- Carries an upright electric motor between two side plates, and lets it slide to tension its drive belt.
- Datum: motor shaft axis and the motor's foot face; x along the belt.
- Motor: 0.65 kg, foot 60 mm across, four M4 threads 8 mm deep on a 30 mm circle at 45 degrees to x. Its 8 mm shaft points down.
- Belt pinion on the shaft: flange 35.7 mm across, its top 10.5 mm below the foot face.
- Side plates: 70 mm apart inside, each 2.5 mm thick with two slots 9 x 4.5 mm along x, at x = -24 and 24, 5 mm below the foot face.
- Peak torque 4.9 N m; useful belt pull 308 N, 20.5 mm below the foot face.
- Mist and dust. 200 a year.

Height decides this piece. Only 10.5 mm lies between the motor's foot and the turning pinion, so a 10 mm plate leaves a gap of 0.5 mm. The motor's screws sit right over the pinion's flange. Their 4 mm heads are therefore sunk in 8 mm counterbores, 5 mm deep, and end 1 mm inside the face.

I mill it from 6061 plate. Two M4 threads in each end, 9 mm deep, take the screws through the side plates' slots. With 4 mm screws in 9 mm slots the motor moves 2.5 mm each way.

The ends are 60 mm long to hold the threads at 48 mm; the middle narrows to 40 mm, still 5 mm clear of the counterbores. Two pockets through the plate save about 21 g. A 14 mm hole passes the shaft.

The model, in FreeCAD:

```python
"""Motor mount. Its origin lies on the motor shaft's axis, in the underside; z points up, and the motor's foot stands on z = 10."""

import math

import FreeCAD as App
import Part
from FreeCAD import Vector

HALF = 35
MOUNT_T = 10
MOUNT_SCREWS = (-24, 24)
MOTOR_PCD = 30
Y = Vector(0, 1, 0)
Z = Vector(0, 0, 1)
SIDES = (-1, 1)
THREAD = {2.5: 0.45, 3: 0.5, 4: 0.7, 5: 0.8, 6: 1}


def sin(a):
    return math.sin(math.radians(a))


def cos(a):
    return math.cos(math.radians(a))


def outline(points):
    """A face in XY through corners (x, y, radius)."""
    runs = []
    for a, b, c in zip(points[-1:] + points[:-1], points, points[1:] + points[:1]):
        p, r = Vector(b[0], b[1], 0), b[2]
        u = (Vector(a[0], a[1], 0) - p).normalize()
        v = (Vector(c[0], c[1], 0) - p).normalize()
        half = u.getAngle(v) / 2
        t = r / math.tan(half)
        runs.append((p + u * t, p + (u + v).normalize() * (r / math.sin(half) - r), p + v * t))
    edges = []
    for (a, m, b), (c, _, _) in zip(runs, runs[1:] + runs[:1]):
        edges.append(Part.Arc(a, m, b).toShape())
        edges.append(Part.makeLine(b, c))
    return Part.Face(Part.Wire(edges))


def oblong(x0, y0, x1, y1, r):
    return outline([(x0, y0, r), (x1, y0, r), (x1, y1, r), (x0, y1, r)])


def bore(point, along, d, depth):
    """The cutter for a plain hole from a point."""
    return Part.makeCylinder(d / 2, depth, Vector(*point), along)


def tapped(point, along, d, depth):
    """A blind thread, and the core hole that runs on under it."""
    return [
        bore(point, along, d, depth),
        bore(point, along, d - THREAD[d], depth + 2 * THREAD[d]),
    ]


def side_threads(xs, z, d=3, depth=8):
    cutters = []
    for x in xs:
        for s in SIDES:
            cutters += tapped((x, s * HALF, z), Y * -s, d, depth)
    return cutters


MOTOR_HOLES = [(MOTOR_PCD / 2 * cos(a), MOTOR_PCD / 2 * sin(a)) for a in (45, 135, 225, 315)]

mount = outline([(-30, -HALF, 1), (30, -HALF, 1), (30, -20, 4), (20, -14, 5), (20, 14, 5), (30, 20, 4), (30, HALF, 1), (-30, HALF, 1), (-30, 20, 4), (-20, 14, 5), (-20, -14, 5), (-30, -20, 4)]).extrude(Z * MOUNT_T)

cutters = [bore((0, 0, 0), Z, 14, MOUNT_T)]
for x, y in MOTOR_HOLES:
    cutters.append(bore((x, y, 0), Z, 4.5, MOUNT_T))
    cutters.append(bore((x, y, 0), Z, 8, 5))
for s in SIDES:
    cutters.append(oblong(-17, s * 25 - 6, 17, s * 25 + 6, 4).extrude(Z * MOUNT_T))
cutters += side_threads(MOUNT_SCREWS, MOUNT_T / 2, 4, 9)

for cutter in cutters:
    mount = mount.cut(cutter)

result = mount
Part.show(result)
```
